The outlet of a vacuum pump needs a short pipe piece that ends in a KF40 flange: 55 mm outside, 3 mm rim, back at 15°, recess 41.2 × 2.5 mm. It bolts to a flat in the aluminium pump body, at the bottom of a 64 mm square pocket. The body's outside is 16 mm above that flat. In the flat are a 38 mm gas passage and, around it, a recess 52 mm across and 2.3 mm deep for a seal of 3 mm cord. Users open and close a 16 mm wide hinged clamp on the flange often, so it needs finger room off the body. Inside is fore-vacuum. The pump sells 400 a year.

Frequent clamping would wear an aluminium flange, so this is 304, turned in one piece, with the square's sides milled. The bore is 38 mm, the same as the passage, inside a 44 mm neck.

A lip, 44 mm across and 2.1 mm long, enters the body's recess and centres the seal, which is squeezed 23% when the flange meets the flat.

The 60 mm square flange leaves 2 mm around it in the pocket. It is 11 mm thick, so with 5 mm screw heads it ends level with the body. The four M5 screws stand on a 46 mm square. That puts their heads 28.3 mm or more from the axis, just outside the 27.5 mm radius of the KF flange, and a key reaches them straight. With a length of 33 mm, the clamp stays 11 mm clear of the body.

The part in CadQuery (millimetres):

```python
"""Foreline stub."""

from math import radians, tan
import cadquery as cq

M5_CLEAR = 5.5
SEAL_H = 2.3
OUTLET_BORE = 38
STUB_SIDE, STUB_T, STUB_PITCH, STUB_D, STUB_L = 60, 11, 46, 44, 33
KF_D = 55
KF_RIM = 3
KF_RECESS = 41.2
KF_DEPTH = 2.5
KF_SLOPE = tan(radians(15))


def kf_back(d):
    """Thickness of a KF40 flange at diameter d."""
    return KF_RIM + KF_SLOPE * (KF_D - d) / 2


lip = 0.2 - SEAL_H

plate = (
    cq.Workplane("XY")
    .box(STUB_SIDE, STUB_SIDE, STUB_T, centered=(True, True, False))
    .edges("|Z")
    .fillet((STUB_SIDE - STUB_PITCH) / 2)
    .faces(">Z")
    .workplane()
    .rarray(STUB_PITCH, STUB_PITCH, 2, 2)
    .hole(M5_CLEAR)
)

neck = (
    cq.Workplane("XZ")
    .polyline([
        (0, lip),
        (STUB_D / 2, lip),
        (STUB_D / 2, STUB_L - kf_back(STUB_D)),
        (KF_D / 2, STUB_L - KF_RIM),
        (KF_D / 2, STUB_L),
        (0, STUB_L),
    ])
    .close()
    .revolve(360, (0, 0, 0), (0, 1, 0))
)

result = (
    plate.union(neck)
    .faces(">Z")
    .workplane()
    .cboreHole(OUTLET_BORE, KF_RECESS, KF_DEPTH)
)
```
